One piece is needed to link a gripper's piston to its two jaws and turn the piston's stroke into opposite jaw strokes.

- Datum: on the rod axis, where the jaws' slots cross when open; Z toward the piston, mm.
- Jaw slots: 5 wide, at 45°, crossing, one on each side; the one at −Y falls toward +X. Floors at Y ±7, jaw faces at ±0.5. The lower flanks, which close, are complete; the upper ones exist only beyond 4.5.
- Between the jaws a fixed 0.8 mm cage leaves a gap 10.4 wide, which ends at Z −13.5.
- Rod bearing 8 mm, with a rubber seal above it, in a floor whose underside is at Z 3.4.
- Piston: 8 H7 seat ending at Z 28.7, with a rubber ring at Z 24.4 that seals on the rod, and two flats 6 across, facing ±Y, in its last 2 mm; an M4 screw comes from above.
- Stroke 10 downward; 608 N push, 568 N pull, and up to 608 N sideways when one jaw alone meets the part, 16.1 from the bearing's middle.
- Play along the jaws' travel under 0.02.
- Greased, 5 to 90 °C.
- 1,500 per year.

The hooks slide under load and the rod runs in a seal, so both need hard, ground faces. The rod is turned from 16MnCr5 bar and the hooks are milled on its head. Head and rod are then carburised and ground, while the threaded end stays soft.

Each hook is 4.99 mm thick, giving 0.005 mm per flank, or 0.014 mm along the travel. The closing flank runs right in to the jaw's face and bears over 5.9 mm. This keeps the two opposed forces close together and the twist small. The hooks' end faces, 0.02 mm off the slot floors, take what twist remains.

In the cage's plane the head is 9.5 mm wide, which clears the gap by 0.45 mm per side.

The rod is 7.97 mm: 608 × 16.1 / 49.7 = 197 MPa in bending. A small neck at its shoulder lets the wheel run out. Two flats clock the piston, and a 20° taper leads the rod through both seals.

CAD program (CadQuery, mm):

```python
"""Wedge hook. Wedge hook and piston rod in one, from the middle of the head"""

import math
import cadquery as cq

EDGE = 0.3  # chamfer of the head's edges along X, of the hooks' lower ends and of the rod's end
STROKE = 10  # of each jaw, and of the piston
LEAD_ANGLE = 20  # of the lead-ins that seals pass
LEAD_SLOPE = math.tan(math.radians(LEAD_ANGLE))
M4 = 4
TAP_DRILL = {M4: 3.3}
SINK = 0.1  # a thread's mouth is countersunk this far past its major diameter
DRILL_POINT = 118
ROD_SIZE = 8
GUIDE_Z = -18.7  # the middle of the jaws' guide, from the joint face between the gripper's two body blocks
SLIDE_TOP = 9
HEAD_W, HEAD_H = 8.2, 6
HOOK_SLOT_W, HOOK_SLOT_DEEP, HOOK_SLOPE = 5, 7, 45  # the slot in the jaw; its floor lies so far off the middle
SLOPE = math.radians(HOOK_SLOPE)
HOOK_PLAY, HEAD_PLAY = 0.005, 0.02  # on each flank, and on each end face; the wedge is ground to its pair of jaws
HOOK_W, HOOK_OUT = HOOK_SLOT_W - 2 * HOOK_PLAY, HOOK_SLOT_DEEP - HEAD_PLAY
HOOK_TIP, HOOK_TAIL = 6, 4.75  # along X, to a hook's upper and its lower end
HOOK_PAST, HOOK_ROOT_R, HOOK_CHAMFER = 0.6, 0.3, 0.6  # each side is cut this far past the middle, for the inner cage
HEAD_Z = SLIDE_TOP - HEAD_H / 2  # above the guide's middle when open
ROD_D = ROD_SIZE - 0.03
NECK_R, NECK_DEEP = 0.5, 0.4  # the wheel's run-out at the rod's shoulder
KEY_D, KEY_FLATS, KEY_L, KEY_PLAY = 7.2, 6, 2, 0.01  # two flats on the rod's end clock the piston
KEY_RELIEF = 0.3  # the flats run on past the piston's seat, so that only the rod's end bears
ROD_LEAD = (ROD_D - KEY_D) / 2 / LEAD_SLOPE
ROD_THREAD, ROD_DRILL = 7, 8.5
ROD_SEAT_DEEP = 6
ROD_TOP = STROKE + ROD_SEAT_DEEP - (GUIDE_Z + HEAD_Z)


def point_length(d):
    return d / 2 / math.tan(math.radians(DRILL_POINT / 2))


def across_slope(origin):
    """The plane square to the front hook's path: its x points to the upper flank, its y to the front."""
    return cq.Plane(origin, (math.sin(SLOPE), 0, math.cos(SLOPE)), (math.cos(SLOPE), 0, -math.sin(SLOPE)))


far, shoulder, key = 2 * HOOK_OUT, HEAD_H / 2, ROD_TOP - KEY_L

# what one side loses beside the two flanks, and at the hook's lower end
slope = across_slope((0, 0, 0))
flanks = (
    cq.Workplane(slope)
    .workplane(offset=-far)
    .pushPoints([
        (-HOOK_W / 2 - far / 2, -HOOK_PAST + far / 2),
        (HOOK_W / 2 + far / 2, HEAD_W / 2 + far / 2),
    ])
    .rect(far, far)
    .extrude(2 * far)
    .edges(cq.selectors.ParallelDirSelector(slope.zDir))
    .fillet(HOOK_ROOT_R)
)
flank_chamfers = (
    cq.Workplane(slope)
    .workplane(offset=-far)
    .pushPoints([(-HOOK_W / 2, HOOK_OUT), (HOOK_W / 2, HOOK_OUT)])
    .polygon(4, 2 * HOOK_CHAMFER)
    .extrude(2 * far)
)
tail = (
    cq.Workplane("XY", origin=(0, 0, -HEAD_H))
    .center(HOOK_TAIL + far / 2, HOOK_PAST - far / 2)
    .rect(far, far)
    .extrude(2 * HEAD_H)
    .edges("|Z")
    .fillet(HOOK_ROOT_R)
)
tail_chamfer = (
    cq.Workplane("XY", origin=(0, 0, -HEAD_H))
    .center(HOOK_TAIL, -HOOK_OUT)
    .polygon(4, 2 * EDGE)
    .extrude(2 * HEAD_H)
)

wedge = cq.Workplane("XY").box(2 * HOOK_TIP, 2 * HOOK_OUT, HEAD_H).edges("|X").chamfer(EDGE)
for angle in (0, 180):
    for room in (flanks, flank_chamfers, tail, tail_chamfer):
        wedge = wedge.cut(room.rotate((0, 0, 0), (0, 0, 1), angle))

# rod, with its neck, the lead-in for the seals and the key
neck_half = math.sqrt(NECK_R**2 - (NECK_R - NECK_DEEP) ** 2)
rod = (
    cq.Workplane("XZ")
    .moveTo(0, shoulder)
    .lineTo(ROD_D / 2, shoulder)
    .lineTo(ROD_D / 2, shoulder + NECK_R - neck_half)
    .threePointArc((ROD_D / 2 - NECK_DEEP, shoulder + NECK_R), (ROD_D / 2, shoulder + NECK_R + neck_half))
    .lineTo(ROD_D / 2, key - ROD_LEAD)
    .lineTo(KEY_D / 2, key)
    .lineTo(KEY_D / 2, ROD_TOP - EDGE)
    .lineTo(KEY_D / 2 - EDGE, ROD_TOP)
    .lineTo(0, ROD_TOP)
    .close()
    .revolve(360, (0, 0), (0, 1))
)
flats = (
    cq.Workplane("XY", origin=(0, 0, key - KEY_RELIEF))
    .pushPoints([(0, way * (KEY_FLATS / 2 - KEY_PLAY + ROD_D / 2)) for way in (-1, 1)])
    .rect(ROD_D, ROD_D)
    .extrude(KEY_L + KEY_RELIEF)
)
thread = (
    cq.Workplane("XZ", origin=(0, 0, ROD_TOP))
    .polyline([
        (0, 0),
        (M4 / 2 + SINK, 0),
        (M4 / 2, -SINK),
        (M4 / 2, -ROD_THREAD),
        (TAP_DRILL[M4] / 2, -ROD_THREAD),
        (TAP_DRILL[M4] / 2, -ROD_DRILL),
        (0, -ROD_DRILL - point_length(TAP_DRILL[M4])),
    ])
    .close()
    .revolve(360, (0, 0), (0, 1))
)

result = wedge.union(rod).cut(flats).cut(thread)
```
